- Rope drum of a tool balancer. A spring whose torque rises 370 N mm a turn must give a nearly even pull for tools of 5 to 9 kg, over at least 1.7 m.
- Datum: axis at the front face; depths run back.
- Spindle: 15 mm, through two pressed-in flanged bushes, 15 x 21 x 15.
- Spring cartridge on the front: six M5 bolts at radius 76, every 60°; three rivet heads between them stand 1.8 mm proud.
- Rope: 4 mm, with an 8 x 14 mm swaged end stop. It is changed through a side opening in the case, past an M10 x 1 plug; 1.5 turns stay on at full travel.
- Lock plunger: 10 mm, radial, at depth 6, reaching in to radius 77.
- Room: radius 84 to depth 6.5, narrowing to 48 at 57.
- Loads: 440 N on the rope, 7.5 N m from the spring.
- 20,000 a year.

The spring gains torque as the tool comes down, so the rope's lever must grow with it. The groove climbs a cone from 36 to 70.2 mm radius in 5.7 turns, 6 mm a turn. The pull is level at 370 / 6 = 62 N, or 6.3 kg, well within the range. Travel is π × (36 + 70.2) × 5.7 = 1,900 mm.

The last 1.5 turns lie on a cylinder behind the rim. The rope ends there in a slot too narrow for its 8 mm stop. The stop comes out sideways through the plug's threaded hole, so the rope can be changed from outside.

A spiral groove with open flanks can be die-cast in aluminium A380 between two slides, which saves turning it on every drum. The inside is hollow, with about 2.5 mm under the groove and six ribs from hub to cone, because the unit hangs and weight counts. Hollows in the front face also clear the cartridge's rivets.

Twelve notches in the rim, 11.5 mm wide, let the 10 mm plunger lock the drum every 30°.

The model, in FreeCAD:

```python
"""Drum."""

import math
import FreeCAD as App
import Part
from FreeCAD import Vector

WALL = 3
ROPE_D = 4
ROPE_R = 36
ROPE_Y = 92
DRUM_TURNS, GROOVE_PITCH, GROOVE_RISE, GROOVE_RUN_OUT = 5.7, 6, 6, 0.3
DEAD_TURNS, DEAD_PITCH = 1.5, 4.8  # these stay on a cylinder behind the rim at full stroke
ROPE_TURNS, ANCHOR_R = DEAD_TURNS + DRUM_TURNS, ROPE_R + DRUM_TURNS * GROOVE_RISE
DRUM_Y, DRUM_R, DRUM_L, DRUM_RIM, HUB_Z = 40.5, 81.5, 55.5, 7, 2
CONE_Z = ROPE_Y - DRUM_Y - DRUM_TURNS * GROOVE_PITCH
ANCHOR_Z = CONE_Z - DEAD_TURNS * DEAD_PITCH
NOTCHES, NOTCH_R, NOTCH_W = 12, 76, 11.5  # one locks the drum at full stroke, with the anchor plug in the window
FLANGE_BOLT_COUNT = 6
FLANGE_BOLT_R = 76
FLANGE_BOLT_ANGLE = 15
ANCHOR_BEND = 12
ANCHOR_PAD_X = 56
PLUG_AT = (63, -21, ANCHOR_Z)
PLUG_D = 10
DRUM_BUSH = (15, 21, 15)
X_AXIS, Z_AXIS = Vector(1, 0, 0), Vector(0, 0, 1)


def polar(angle, r):
    return (r * math.cos(math.radians(angle)), r * math.sin(math.radians(angle)))


def outline(corners):
    """A face in XY from corners (u, v), or (u, v, radius) where they are rounded."""
    points = [Vector(c[0], c[1], 0) for c in corners]
    bends = []  # the corner itself, or the start, middle and end of its arc
    for k, corner in enumerate(points):
        if len(corners[k]) == 2:
            bends.append((corner,))
            continue
        radius = corners[k][2]
        before = (points[k - 1] - corner).normalize()
        after = (points[(k + 1) % len(points)] - corner).normalize()
        half = before.getAngle(after) / 2
        reach = radius / math.tan(half)
        middle = corner + (before + after).normalize() * (radius / math.sin(half) - radius)
        bends.append((corner + before * reach, middle, corner + after * reach))
    edges = []
    for k, bend in enumerate(bends):
        edges.append(Part.LineSegment(bends[k - 1][-1], bend[0]).toShape())
        if len(bend) == 3:
            edges.append(Part.Arc(*bend).toShape())
    return Part.Face(Part.Wire(edges))


def turned(corners):
    """A solid of revolution about Z from corners (r, z)."""
    return outline(corners).rotated(Vector(), X_AXIS, 90).revolve(Vector(), Z_AXIS, 360)


def rectangle(length, width, radius, grow):
    """A centred rectangle, rounded if it has a radius, and offset outwards by grow."""
    x, y = length / 2 + grow, width / 2 + grow
    rounding = (radius + grow,) if radius else ()
    return outline([(u, v, *rounding) for u, v in ((-x, -y), (x, -y), (x, y), (-x, y))]).OuterWire


def slot(spacing, width, grow):
    """A centred slot along X, offset outwards by grow."""
    x, r = spacing / 2, width / 2 + grow
    return Part.Wire([
        Part.LineSegment(Vector(-x, -r, 0), Vector(x, -r, 0)).toShape(),
        Part.Arc(Vector(x, -r, 0), Vector(x + r, 0, 0), Vector(x, r, 0)).toShape(),
        Part.LineSegment(Vector(x, r, 0), Vector(-x, r, 0)).toShape(),
        Part.Arc(Vector(-x, r, 0), Vector(-x - r, 0, 0), Vector(-x, -r, 0)).toShape(),
    ])


def tapered(profile, sizes, height, taper):
    """A solid from a profile at z = 0, narrowing by the taper towards the height."""
    grow = -abs(height) * math.tan(math.radians(taper))
    end = profile(*sizes, grow).translated(Vector(0, 0, height))
    return Part.makeLoft([profile(*sizes, 0), end], True, True)


def around(shape, r, count, start=0):
    """Copies of a shape on a circle about Z, turned along with it."""
    return [shape.translated(Vector(r, 0, 0)).rotated(Vector(), Z_AXIS, start + 360 * k / count) for k in range(count)]


def drill(body, holes):
    """Cuts the holes of a table, with their drill points and plain threads."""
    cuts = []
    for hole in holes:
        r, depth = hole["d"] / 2, hole["depth"]
        mouth = [(hole["tap"] / 2, -1), (hole["tap"] / 2, hole["tap_depth"]), (r, hole["tap_depth"])] if "tap" in hole else [(r, -1)]
        place = App.Placement(Vector(*hole["at"]), App.Rotation(Z_AXIS, Vector(*hole["along"])))
        cuts.append(turned([(0, -1), *mouth, (r, depth), (0, depth + 0.6 * r)]).transformed(place.toMatrix()))
    return body.cut(cuts)


FLANGE_BOLTS = [polar(FLANGE_BOLT_ANGLE + 360 * k / FLANGE_BOLT_COUNT, FLANGE_BOLT_R) for k in range(FLANGE_BOLT_COUNT)]
DRUM_BOLT_HOLES = [dict(at=(x, y, 0), along=(0, 0, 1), d=4.2, depth=10.5, tap=5, tap_depth=9) for x, y in FLANGE_BOLTS]
PLUG_HOLES = [
    dict(at=(DRUM_R, *PLUG_AT[1:]), along=(-1, 0, 0), d=10.5, depth=DRUM_R - PLUG_AT[0]),
    dict(at=PLUG_AT, along=(-1, 0, 0), d=9, depth=11, tap=PLUG_D, pitch=1, tap_depth=9.5),
]


def rope_at(turns):
    """Radius and height of the rope's centre, so many turns from the anchor."""
    live = max(turns - DEAD_TURNS, 0)
    return ANCHOR_R - live * GROOVE_RISE, ANCHOR_Z + (turns - live) * DEAD_PITCH + live * GROOVE_PITCH


def on_cone(z, offset):
    return ANCHOR_R + offset - (z - CONE_Z) * GROOVE_RISE / GROOVE_PITCH, z


def make_drum_cone():
    crest = 2
    knee = on_cone(CONE_Z + 2.8, crest)
    return turned([(0, 0), (DRUM_R, 0), (DRUM_R, DRUM_RIM - 0.8), (DRUM_R - 0.5, DRUM_RIM - 0.3), (knee[0], DRUM_RIM), knee, on_cone(DRUM_L, crest), (0, DRUM_L)])


def make_drum_room():
    """The hollow between hub, ribs, bolt bosses and anchor pad, and the lock's notches in the rim."""
    top, wall = DRUM_L - WALL, -6.5
    knee = on_cone(CONE_Z - 1.5, wall)
    room = turned([(0, 0), (DRUM_R - 2.6, 0), (DRUM_R - WALL, DRUM_RIM - WALL, 1), (knee[0] + 0.6, DRUM_RIM - WALL, 1.5), (*knee, 3),
                   (*on_cone(top, wall), 2), (15, top, 2), (13.7, HUB_Z), (0, HUB_Z)])
    rib = tapered(rectangle, (60, 1.8, 0), top - 11, -1.3).translated(Vector(0, 0, 12))
    ribs = around(rib, 42, FLANGE_BOLT_COUNT, FLANGE_BOLT_ANGLE)
    boss = tapered(slot, (8, 10), DRUM_RIM, -4)
    bosses = around(boss, FLANGE_BOLT_R + 4, FLANGE_BOLT_COUNT, FLANGE_BOLT_ANGLE)
    pad = tapered(rectangle, (26, 27, 2), -25, 1).translated(Vector(ANCHOR_PAD_X + 13, -16, 27))
    notch = tapered(rectangle, (10, NOTCH_W, 1), DRUM_RIM, 3)
    notches = around(notch, NOTCH_R + 5, NOTCHES)
    return room.cut(ribs + bosses + [pad]).fuse(notches).removeSplitter()


def make_drum_casting():
    floor_r, ramp, inside = ANCHOR_R - ROPE_D / 2 - 0.1, ANCHOR_BEND - ROPE_D / 2 - 0.1, ANCHOR_PAD_X - 4
    # the rope dives through this slot to its end stop
    keyhole = outline([(inside, PLUG_AT[1]), (75, PLUG_AT[1] - 1), (75, 1.5), (floor_r, 1), (floor_r, -ramp, ramp), (inside, -ramp - 0.1)]).extrude(Vector(0, 0, 30))
    layer = turned([(inside, -2), (80, -2.6), (80, 4.5), (floor_r - 0.3, 4.2), (floor_r - 0.3, 2.3), (inside, 2)])
    keyhole = keyhole.common(layer.translated(Vector(0, 0, ANCHOR_Z)))

    start, middle, end = [Vector(0.1, 0, 0) + Vector(*polar(angle, ROPE_D / 2 + 0.1)) for angle in (108, 184, 260)]
    floor = Part.Arc(start, middle, end).toShape()
    flanks = Part.makePolygon([end, end + Vector(*polar(350, 5.8)), start + Vector(*polar(60, 0.8)), start])
    groove = Part.Wire([floor] + flanks.Edges).rotated(Vector(), X_AXIS, 90)
    places = [rope_at(k / 24) for k in range(round(24 * (ROPE_TURNS + GROOVE_RUN_OUT)) + 1)]
    sections = [groove.translated(Vector(r, 0, z)).rotated(Vector(), Z_AXIS, 15 * k) for k, (r, z) in enumerate(places)]
    grooves = [Part.makeLoft(sections[k:k + 13], True, False, False, 8) for k in range(0, len(sections) - 1, 12)]
    return make_drum_cone().cut([make_drum_room(), keyhole]).cut(grooves)


drum = make_drum_casting()
drum = drum.cut(Part.makeCylinder(DRUM_BUSH[1] / 2, DRUM_L))
drum = drill(drum, DRUM_BOLT_HOLES + PLUG_HOLES)

result = drum
Part.show(result)
```
